Each arm of a snow robot's blade swings 25° on one of these pins, 40 a year. Measured inward from the arm's outer face, the pin passes a 6 mm arm with a 16 mm hole, then two plastic bushes of 16 mm bore, set in line from 7 to 43 mm with their flanges; a rubber track runs 9 mm outside the arm. When the blade strikes something the arm loads the pin with 2.6 kN across its axis; it works in snow and salt, and must come out by hand tools.

The track leaves 9 mm outside the arm, so the pin has a flat head only 3 high and 20 across, and is secured from inside the body. An E-clip does that: its groove, 12 mm at the bottom, starts 44 mm from the head. The stack ends at 43, so 1 mm of end play remains. The pin comes out sideways over the track, whose tread blocks reach about 4 mm into the head's way while it is taut. So the track is slackened first, with spanners: its front idler slides back 22 mm, and the head then clears the tread.

The pin is turned and grooved from stainless 304, because a coating would wear off in the bushes. It is 15.9 in diameter, 0.1 under the bores, and 49 long below the head. Chamfers of 1 mm lead it through the bushes.

The arm pulls about 12.5 mm outside the middle of the nearer bush. That bends the pin with 2,600 × 12.5 / 395 mm³ = 82 MPa, well below the steel's yield of about 200. The groove lies beyond the bushes, where the pin carries no bending.

CAD program (FreeCAD, mm):

```python
"""Pivot pin. Goes in from outside through the arm and both bushes; its flat head lies on the arm at z = 0."""

import FreeCAD as App
import Part
from FreeCAD import Vector

HALF_W = 290
SHAFT_EDGE = 1
ARM_X = 293
ARM_T = 6
PIN_D = 16
BUSH_L = 17
BUSH_RIM = 1
BOSS_L = 2 * BUSH_L
BOSS_PROUD = 1
PIN_HEAD_D, PIN_HEAD_T, PIN_PLAY = 20, 3, 0.1
CLIPS = {8: (16, 1), 12: (23, 1.3)}  # E-clips DIN 6799 by their groove: outside, thickness
PIN_GROOVE = ARM_T + ARM_X - HALF_W - BOSS_PROUD + BOSS_L + BUSH_RIM + 1
PIN_L = PIN_GROOVE + 5


def clip_groove(groove, at):
    """The room that the groove for an E-clip takes, from z = at upward."""
    width = CLIPS[groove][1] + 0.05
    room = Part.makeCylinder(groove, width, Vector(0, 0, at))
    return room.cut(Part.makeCylinder(groove / 2, width, Vector(0, 0, at)))


head = Part.makeCylinder(PIN_HEAD_D / 2, PIN_HEAD_T, Vector(0, 0, -PIN_HEAD_T))
shaft = Part.makeCylinder((PIN_D - PIN_PLAY) / 2, PIN_L)
pin = head.fuse(shaft).removeSplitter()
ends = [e for e in pin.Edges
        if abs(e.CenterOfMass.z + PIN_HEAD_T) < 1e-4 or abs(e.CenterOfMass.z - PIN_L) < 1e-4]
pin = pin.makeChamfer(SHAFT_EDGE, ends)
pin = pin.cut(clip_groove(12, PIN_GROOVE))

result = pin
Part.show(result)
```
